- Turns with a robot's gripper and carries the hose that feeds it. The hose lies on the tray and rolls in one bend as the wrist turns half a turn each way.
- Datum: the wrist's axis, upright.
- Below: a flange ring to lie on, 100 mm inside and 160 mm outside. A 100 mm hub rises through the tray.
- Above: a fixed sleeve, 120 mm across, ends 2 mm over the tray.
- Hose: 18 mm outside, bend radius 54 mm at its axis. One run lies against the sleeve, the other against an outer rim.
- Rim: a 2 mm strip hoop, welded on top.
- Two hose clips at the rim: loop radius 11.3 mm, M5 screw 17 mm inward of the hose's axis.
- 180°/s, grain dust; 120 a year.

The hose sets the diameter. Sleeve, two hose widths and a full bend need 120 + 2 × 18 + 4 × 54 = 372 mm inside the rim. With the rim's 2 mm all round, the disc is 376 mm.

It rides at the arm's end, so I laser-cut it from 4 mm 5052 aluminium, which is light and welds well to a rim of the same alloy. The bore is 102 mm, easy over the hub.

Four M4 screws on a 70 mm radius fix it to the flange. The hose slides over them, so they are countersunk, and 4 mm of plate is enough to bury their heads.

The clip holes lie on a 157 mm radius. That puts the clipped hose 12 mm from the rim, just enough for the 11.3 mm loop. The outer edge is broken on both sides, and the tray is painted after welding.

The part in build123d (millimetres):

```python
"""Hose tray."""

import math
from functools import cache
from build123d import *

SHEET_EDGE = 0.3
CLEAR = {4: 4.5, 5: 5.5, 6: 6.6, 8: 9, 10: 11, 12: 13.5, 14: 15.5, 16: 17.5, 20: 22}
UP = (Align.CENTER, Align.CENTER, Align.MIN)


def polar(radius, angle):
    return (radius * math.cos(math.radians(angle)), radius * math.sin(math.radians(angle)))


TOOL_HUB = 100
GRIPPER_HOSE_D, HOSE_BEND = 18, 54
SLEEVE_D = 120
TRAY_T = 4
TRAY_BORE = TOOL_HUB + 2
TRAY_HOLES = [polar(70, a) for a in (30, 150, 210, 330)]
RIM_INSIDE = SLEEVE_D + 2 * GRIPPER_HOSE_D + 4 * HOSE_BEND
RIM_T = 2
P_CLIP_R = 11.3
P_CLIP_REACH = 17
TRAY_CLIP_TURNS, TRAY_CLIP_R = (200, 320), RIM_INSIDE / 2 - P_CLIP_R - 0.7 - P_CLIP_REACH
TRAY_CLIP_HOLES = [polar(TRAY_CLIP_R, a) for a in TRAY_CLIP_TURNS]


def on(points, z):
    """The points of a pattern, on the face at height z."""
    return Locations(*[(x, y, z) for x, y in points])


def rims(part, *sides):
    """The outline of a plate on its lower face (0), its upper face (-1), or both."""
    return [edge for side in sides for edge in part.faces().sort_by(Axis.Z)[side].outer_wire().edges()]


@cache
def make_hose_tray():
    with BuildPart() as tray:
        Cylinder(RIM_INSIDE / 2 + RIM_T, TRAY_T, align=UP)
        chamfer(rims(tray, 0, -1), SHEET_EDGE)
        Hole(TRAY_BORE / 2)
        with on(TRAY_HOLES, TRAY_T):
            CounterSinkHole(CLEAR[4] / 2, FLAT_HEADS[4][0] / 2, counter_sink_angle=90)  # the hose slides over these screws
        with on(TRAY_CLIP_HOLES, TRAY_T):
            Hole(CLEAR[5] / 2)
    return tray.part


FLAT_HEADS = {4: (8.96, 2.5)}  # ISO 10642: head, key

result = make_hose_tray()
```
